Three planets in each wheel hub share the torque between an 18-tooth sun and a 60-tooth ring, both of module 1, at 19.5 mm from the hub's axis. Each turns on an 8 mm pin with a drawn cup needle bearing, 12 mm outside and 10 mm long. The carrier's window is 13.2 mm between its cheeks, with a 0.5 mm hardened shim on each side, and 27 mm wide. At peak the sun brings 23.3 N m. The hub is packed with grease and turns for 4,000 hours a year; with two hubs a unit, 2,400 planets are needed a year.

The 19.5 mm centres fix 21 teeth of module 1, which measure 23 mm over the tips and pass the 27 mm window.

At peak each planet takes 23.3 / 0.009 / 3 = 0.86 kN from the sun, and as much again from the ring, so its pin bears 1.7 kN. Between the shims there are 12.2 mm. I use 12 mm, which leaves 0.1 mm of play on each side and covers the needle bearing's full length. A simple beam sum puts the tooth root at about 220 MPa, in both directions since each tooth is pushed from either side in turn. Case-hardened 16MnCr5 stands that, and its hard face resists wear.

The bore is 11.975 mm, so that it grips the bearing's thin cup and makes it round. About 3.3 mm of steel remains under the teeth. The blank is turned, hobbed and hardened, then the bore is ground.

The model, in FreeCAD:

```python
"""Planet."""

import math

import FreeCAD as App
import Part
from FreeCAD import Vector

BREAK = 0.3  # chamfer of the bore's mouths and of the tooth tips at both faces
PRESSURE_ANGLE = 20


class Gear:
    def __init__(self, module, teeth, backlash=0.05, shift=0):
        self.module = module
        self.teeth = teeth
        self.backlash = backlash
        self.shift = shift


def polar(r, angle):
    return Vector(r * math.cos(math.radians(angle)), r * math.sin(math.radians(angle)), 0)


def tip_d(gear):
    return gear.module * (gear.teeth + 2 + 2 * gear.shift)


PLANET = Gear(1, 21)
PLANET_W = 12
NEEDLE_D = 12  # HK0810
PLANET_BORE = NEEDLE_D - 0.025  # grips the drawn cup
PLANET_OUT = [(tip_d(PLANET), 0, BREAK), (tip_d(PLANET), PLANET_W, BREAK)]
PLANET_IN = [(PLANET_BORE, 0, BREAK), (PLANET_BORE, PLANET_W, BREAK)]


def contour(profile, bore=False):
    """The points of a turned outside or bore in the XZ plane, from end face to end face, with its chamfers."""
    points = [Vector(d / 2, 0, z) for d, z, _ in profile]
    along_face = Vector(1 if bore else -1, 0, 0)
    chain = [points[0] + along_face, *points, points[-1] + along_face]
    out = []
    for corner, before, at, after in zip(profile, chain, points, chain[2:]):
        out += [at + (side - at).normalize() * corner[2] for side in (before, after)]
    return out


def section(outside, inside):
    """Half the section of a turned piece, to be revolved about Z."""
    points = contour(inside, bore=True) + contour(outside)[::-1]
    return Part.Face(Part.makePolygon(points + points[:1]))


def flank(gear, root_r, tip_r, shares=(0, 0.4, 1)):
    """The upper involute flank of the tooth on +X as (radius, angle), from root to tip."""
    alpha = math.radians(PRESSURE_ANGLE)
    base_r = gear.module * gear.teeth / 2 * math.cos(alpha)
    half = (math.pi / 2 + 2 * gear.shift * math.tan(alpha) - gear.backlash / gear.module) / gear.teeth + math.tan(alpha) - alpha
    start = max(root_r, base_r)
    radii = ([root_r] if root_r < base_r else []) + [start + (tip_r - start) * t for t in shares]
    rolls = [math.acos(min(base_r / r, 1)) for r in radii]
    return [(r, math.degrees(half - math.tan(a) + a)) for r, a in zip(radii, rolls)]


def toothed(gear, root_r, tip_r):
    """A wheel's outline with a tooth on +X."""
    side = flank(gear, root_r, tip_r)
    pitch = 360 / gear.teeth
    edges = []
    for k in range(gear.teeth):
        turn = k * pitch
        lower = [polar(r, turn - a) for r, a in side]
        upper = [polar(r, turn + a) for r, a in side]
        if len(side) > 3:
            edges.append(Part.LineSegment(lower[0], lower[1]).toShape())
        edges.append(Part.Arc(*lower[-3:]).toShape())
        edges.append(Part.Arc(lower[-1], polar(tip_r, turn), upper[-1]).toShape())
        edges.append(Part.Arc(*upper[:-4:-1]).toShape())
        if len(side) > 3:
            edges.append(Part.LineSegment(upper[1], upper[0]).toShape())
        next_lower = polar(root_r, turn + pitch - side[0][1])
        edges.append(Part.Arc(upper[0], polar(root_r, turn + pitch / 2), next_lower).toShape())
    return Part.Face(Part.Wire(edges))


blank = section(PLANET_OUT, PLANET_IN).revolve(Vector(0, 0, 0), Vector(0, 0, 1), 360)
blank = blank.rotated(Vector(0, 0, 0), Vector(0, 0, 1), 180 / PLANET.teeth)  # seam in a tooth gap

tip_r = tip_d(PLANET) / 2
wheel = toothed(PLANET, tip_r - 2.25 * PLANET.module, tip_r + 0.1).extrude(Vector(0, 0, PLANET_W))

result = blank.common(wheel)
Part.show(result)
```
